The upper half of a prosthetic knee rocks on this pin by 1 to 1.5° at each step, and up to 3° in a stumble, which works the brake.

Take the middle of the pin as datum. An aluminium block with a 9.95 mm bore fills the space out to 12.5 mm on each side, and the pin must be fast in it. The block can be drilled and tapped up to M4, square to the pin at its middle. Beyond it, greased bronze bushes run from 12.55 to 19.4 mm on each side. Their bores are about 9.98 mm once pressed in. Closed caps lie at ±19.4 mm.

In a stumble each bush carries 3.5 kN. At every push-off the heavier side carries 2.5 kN, for three million steps. Weight matters throughout this product. Yearly need: 1,000.

The bush load acts about 3.5 mm outside the block, so a stumble bends the pin with 3,500 × 3.5 = 12 N m. A 6 mm bore through the 9.94 mm pin removes over a third of its weight and only 13% of its bending strength. The stress is then about 150 MPa, small for hardened bearing steel.

Turned, hardened and ground, the pin gives the bronze a smooth running face. Its diameter leaves 0.01 mm in the block, a push fit, and about 0.04 mm in the bushes for grease.

A flat in the middle, 4 mm long and about 0.5 mm deep, takes the end of an M4 set screw. It stops the pin from turning or creeping sideways, and keeps any burr below the round surface so that the pin can be drawn out. The length of 38.4 mm leaves 0.2 mm to each cap. Chamfers of 0.3 mm lead it in.

CAD program (FreeCAD, mm):

```python
"""Brake pin."""

import FreeCAD as App
import Part
from FreeCAD import Vector

SLIP = 0.06
LEAD = 0.3  # lead-in chamfer
CAP_FLOOR = 18.6
PIVOT_D = 10
PIVOT_FLANGE = (13.4, 0.8)
PIVOT_BORE = 6  # the brake pin is hollow
FLAT_DEPTH = 0.5
FLAT_W = 4
CAP_Y = CAP_FLOOR + PIVOT_FLANGE[1]
PIVOT_LENGTH = 2 * CAP_Y - 0.4
d = PIVOT_D
slip = SLIP
length = PIVOT_LENGTH
flat_z = 0
bore = PIVOT_BORE

pin = Part.makeCylinder((d - slip) / 2, length, Vector(0, 0, -length / 2))
pin = pin.makeChamfer(LEAD, [e for e in pin.Edges if isinstance(e.Curve, Part.Circle)])
pin = pin.cut(Part.makeBox(d, d, FLAT_W, Vector(d / 2 - FLAT_DEPTH, -d / 2, flat_z - FLAT_W / 2)))
if bore:
    pin = pin.cut(Part.makeCylinder(bore / 2, length, Vector(0, 0, -length / 2)))

result = pin
Part.show(result)
```
